The skids of a spraying drone are bent from 30 mm tube, and need something soft between them and the ground at four places. The tube's axis should stand 25 mm above level ground. Measured from the middle of the tightest place, the tube is straight for 32 mm each way, then bends upward, at 75 mm radius on one side and 60 mm on the other. The part goes on from the tube's end, along the leg and round the 75 mm bend, and must then stay where it is put without hardware that could catch in crops. A hard landing puts 480 N on each. Stubble, mud, fertiliser and sunlight are normal. Production takes 1600 a year.

Only a part that stretches can pass the bend and then grip, so this is a plain EPDM sleeve. Its bore is 29.2 mm on a 30 mm tube, and that stretch alone holds it. Chamfers of 2 mm at both mouths help it on.

The outside is 50 mm, which sets the tube's axis at 25 mm and puts 10 mm of rubber under the tube. The sleeve is 72 mm long. It laps about 4 mm onto each bend, where the tube has risen by only a tenth of a millimetre or so, and the rubber follows.

Three grooves, 6 mm wide and 4 mm deep, run round the outside, with edges rounded to 2 mm. Since it is a body of revolution, it can be fitted at any angle.

It is pressed in a mould parted through the axis, with two core pins that meet in the bore.

The model, in build123d:

```python
"""Foot."""

from build123d import *

FOOT_D = 50
FOOT_BORE = 29.2
FOOT_L = 72
FOOT_GROOVES = (-14, 0, 14)
GROOVE_W = 6
GROOVE_D = 42

with BuildPart() as foot:
    with BuildSketch(Plane.XY) as section:
        with Locations((0, FOOT_BORE / 2)):
            Rectangle(FOOT_L, (FOOT_D - FOOT_BORE) / 2, align=(Align.CENTER, Align.MIN))
        with Locations(*[(x, GROOVE_D / 2) for x in FOOT_GROOVES]):
            Rectangle(GROOVE_W, FOOT_D, align=(Align.CENTER, Align.MIN), mode=Mode.SUBTRACT)
        fillet(section.vertices().filter_by_position(Axis.Y, GROOVE_D / 2, FOOT_D), 2)
        chamfer(section.vertices().group_by(Axis.Y)[0], 2)
    revolve(axis=Axis.X)

result = foot.part
```
